This half-housing holds the gears and motor for one wheel of a toy. Datum: output axis x = y = 0, split with the cover z = 0, x toward the motor.

The acetal output wheel is 17.6 across, z 3.8 to 9.8, hollow above z 6 inside radius 6.1. Its shaft is 8.4 there and 8.2 at z 14. Gears on 2 x 16 steel pins at (5.21, 9.80), (11.23, 1.20) and (21.16, 0) have radii 8.35, 7.85 and 7.1, and tops at z 9.9, 3.5 and 0.6. The first pin takes 45 N here. Motor: front x 34.26, 25 long, 20 wide, 15 high; nose 6 x 1.6, rear boss 10 x 2, and behind, a solder tab at y 7 and one at y -7.

The body offers an 11.35 bore round the shaft, z 11.8 to 14.5, a 2.3 screw boss at (-13.8, 0, 3), and a cradle 23.4 wide at x 57, floor z 9.05. Its wall is at z 15.5. The cover's two 2 x 6 screws stand at (27.5, -11.6) and (-7.6, 10.8). Greased, indoors; 200,000 yearly.

An acetal shaft runs well in greased PA6, so the moulded case is itself the bearing. Everything inside opens toward the split, and one core forms rooms, bores and motor seats.

The motor's 15 mm height sets the room at 7.6 mm deep. Over the output wheel and the first pin, whose gears stand taller, it rises to 10.2 mm. Walls are 1.4 mm.

The shaft's bearing reaches down into the hollow output wheel. That makes it 7.85 mm long without making the case taller; its play is about 0.22 mm. Outside, it becomes an 11.2 mm nose that fits the body's bore.

The pins are pressed into 1.95 mm holes. The first sits 3.55 mm deep, of which 3.25 mm lie past the lead-in, so 45 N gives 45 / (2 × 3.25) = 6.9 MPa on the plastic. Its cap ends at z 14.8, inside the wall.

A 3 mm lug with a widened root takes the body's screw. Two further lugs, 6 mm deep, take the cover's 2 mm screws.

The model, in CadQuery:

```python
"""Gear case."""

import cadquery as cq
from math import cos, radians, sin, sqrt, tan

DRAFT = 1.0
SLOPE = tan(radians(DRAFT))
EASE = 0.6 * SLOPE  # the draft of ribs, bosses and holes
PLAY = 0.15  # between mouldings that locate each other
PIN_LEAD = 0.3
SCREW_CLEAR = 2.5
BOSS_D = 4.6
PIN_D = 2
MODULE = 0.5
LAST_MODULE = 0.6
SHIFT = 0.3
PINION_TEETH = 10
SECOND_TEETH = 30
THIRD_TEETH = 32
LAST_TEETH = 9
OUTPUT_TEETH = 28
STAGES = [(OUTPUT_TEETH, LAST_TEETH, LAST_MODULE), (THIRD_TEETH, PINION_TEETH, MODULE), (SECOND_TEETH, PINION_TEETH, MODULE)]
THIRD_ANGLE, SECOND_SIDE = 62, 1.2
SPAN = {teeth: module * (teeth + pinion) / 2 for teeth, pinion, module in STAGES}
THIRD_AT = (SPAN[OUTPUT_TEETH] * cos(radians(THIRD_ANGLE)), SPAN[OUTPUT_TEETH] * sin(radians(THIRD_ANGLE)))
SECOND_AT = (THIRD_AT[0] + sqrt(SPAN[THIRD_TEETH] ** 2 - (THIRD_AT[1] - SECOND_SIDE) ** 2), SECOND_SIDE)
CROWN_AT = (SECOND_AT[0] + sqrt(SPAN[SECOND_TEETH] ** 2 - SECOND_SIDE**2), 0)
CROWN_Z, SECOND_Z, THIRD_Z, OUTPUT_Z = (-4.25, -2.75, 0.6), (-1.2, 0.3, 3.5), (0.8, 3.3, 9.9), (3.8, 9.8)  # wheel from, pinion from, to
OUTPUT_WEB = 2.2
MOTOR_D = 20
MOTOR_L = 25
MOTOR_SHAFT = 9.5
MOTOR_NOSE = (6, 1.6)
MOTOR_TAIL = (10, 2)
MOTOR_X = CROWN_AT[0] + 3.6 + MOTOR_SHAFT
MOTOR_TAB = 7
CASE_ROOM, CASE_WALL, CASE_WAIST, CASE_RISE = 7.6, 1.4, 7.7, 2.6  # the case rises over the last stage
CASE_H, CASE_END = CASE_ROOM + CASE_WALL, MOTOR_X + MOTOR_L + 0.1
JOURNAL = 8.4
NOSE_D = 11.2
NOSE_Z = 14
GEAR_PINS = [(THIRD_AT, 13.6), (SECOND_AT, 8.6), (CROWN_AT, 8.6)]
PIN_BOSS = 4.2
PIN_PRESS = 0.05
CASE_SCREW_D = 2
CASE_SCREW_L = 6
CASE_LUGS = [(27.5, -11.6), (-7.6, 10.8)]
MOUNT_AT = (-13.8, 0)
MOUNT_T = 3
MOUNT_ROOT = 10


def post(at, start, end, d, d_end=None):
    """A round post or hole along z, d across at start; it narrows toward end by its draft unless d_end is given."""
    height = abs(end - start)
    d_end = d - height * 2 * EASE if d_end is None else d_end
    foot, way = cq.Vector(*at, start), cq.Vector(0, 0, 1 if end > start else -1)
    if abs(d - d_end) < 1e-6:
        return cq.Workplane(obj=cq.Solid.makeCylinder(d / 2, height, foot, way))
    return cq.Workplane(obj=cq.Solid.makeCone(d / 2, d_end / 2, height, foot, way))


def fin(x0, x1, half, deep):
    """A rectangular block on the split face, half wide to each side, which narrows from z = 0 to z = deep."""
    by = 2 * deep * EASE
    return (
        cq.Workplane("XY", origin=((x0 + x1) / 2, 0, 0))
        .rect(x1 - x0, 2 * half)
        .workplane(offset=deep)
        .rect(x1 - x0 - by, 2 * half - by)
        .loft(ruled=True)
    )


def socket_hole(at, mouth, floor, d, d_floor=None, lead=PIN_LEAD):
    """A round hole with a lead-in at its mouth."""
    return post(at, mouth - 0.1, floor, d, d_floor).union(
        post(at, mouth - 0.1, mouth + lead + 0.1, d + 2 * lead + 0.2, d - 0.2)
    )


def tip_radius(teeth, module=MODULE):
    return module * (teeth / 2 + 1 - SHIFT)


def case_shape(more, deep):
    """The room round the gears and the motor, grown by more, from the split face to z = deep; it rises over the last stage."""
    high = deep + CASE_RISE
    wheels = (((0, 0), tip_radius(OUTPUT_TEETH, LAST_MODULE), high), (THIRD_AT, tip_radius(THIRD_TEETH), high), (SECOND_AT, tip_radius(SECOND_TEETH), deep))
    half = MOTOR_D / 2 + 0.15 + more
    shape = fin(SECOND_AT[0], MOTOR_X - CASE_WALL + more, CASE_WAIST + more, deep)
    shape = shape.union(fin(MOTOR_X - 0.1 - more, CASE_END + more, half, deep))
    for at, radius, end in wheels:
        shape = shape.union(post(at, 0, end, 2 * (radius + 0.45 + more)))
    return shape


def lug(at, toward, deep, root=BOSS_D):
    """An eye beside the gear case, tied to its wall by a web that widens to root."""
    way = cq.Vector(*toward) - cq.Vector(*at)
    r = BOSS_D / 2
    return (
        cq.Workplane(cq.Plane(origin=(*at, 0), xDir=way, normal=(0, 0, 1)))
        .moveTo(0, -r)
        .lineTo(BOSS_D, -root / 2)
        .lineTo(BOSS_D, root / 2)
        .lineTo(0, r)
        .threePointArc((-r, 0), (0, -r))
        .close()
        .extrude(deep, taper=0.6)
    )


def lug_roots():
    return zip(CASE_LUGS, ((CASE_LUGS[0][0], 0), (0, 0)))


def pin_seats():
    """Each pin: its place, the floor of its hole in the case, and the face under which its gear runs."""
    return [(at, floor, high + PLAY) for (at, floor), (_, _, high) in zip(GEAR_PINS, (THIRD_Z, SECOND_Z, CROWN_Z))]


def case_bores():
    """The holes in which the pins are pressed, and the bearing of the output shaft."""
    d = PIN_D - PIN_PRESS
    pins = [socket_hole(at, face, floor, d, d) for at, floor, face in pin_seats()]
    return [*pins, socket_hole((0, 0), OUTPUT_Z[0] + OUTPUT_WEB + PLAY, NOSE_Z, JOURNAL + 0.22)]


roof = CASE_ROOM + CASE_RISE + 0.1
lugs = [lug(at, toward, CASE_SCREW_L) for at, toward in lug_roots()] + [lug(MOUNT_AT, (0, 0), MOUNT_T, MOUNT_ROOT)]
caps = [post(at, CASE_ROOM, max(floor + 1.2, roof + 0.1), PIN_BOSS + 0.6) for at, floor in GEAR_PINS]

# the shell, with what stands on its outside
case = case_shape(CASE_WALL, CASE_H)
for part in [*lugs, *caps, post((0, 0), roof, NOSE_Z, NOSE_D)]:
    case = case.union(part)
case = case.cut(case_shape(0, CASE_ROOM))

# the seats of the motor
case = case.cut(cq.Workplane("YZ", origin=(MOTOR_X - 3, 0, 0)).circle(MOTOR_NOSE[0] / 2 + 0.03).extrude(4))
tail = cq.Workplane("YZ", origin=(CASE_END - 1, 0, 0))
case = case.cut(tail.circle(MOTOR_TAIL[0] / 2 + 0.03).extrude(4))
case = case.cut(tail.rect(2 * MOTOR_TAB + 3, 3).extrude(4))

# the bosses inside
for at, _, face in pin_seats():
    case = case.union(post(at, roof, face, PIN_BOSS))
case = case.union(post((0, 0), roof, OUTPUT_Z[0] + OUTPUT_WEB + PLAY, NOSE_D + 0.2))

# the holes
for hole in [post(at, CASE_SCREW_L, 0, 0.82 * CASE_SCREW_D) for at in CASE_LUGS] + case_bores():
    case = case.cut(hole)
case = case.cut(post(MOUNT_AT, MOUNT_T, 0, SCREW_CLEAR + 0.1, SCREW_CLEAR))

result = case
```
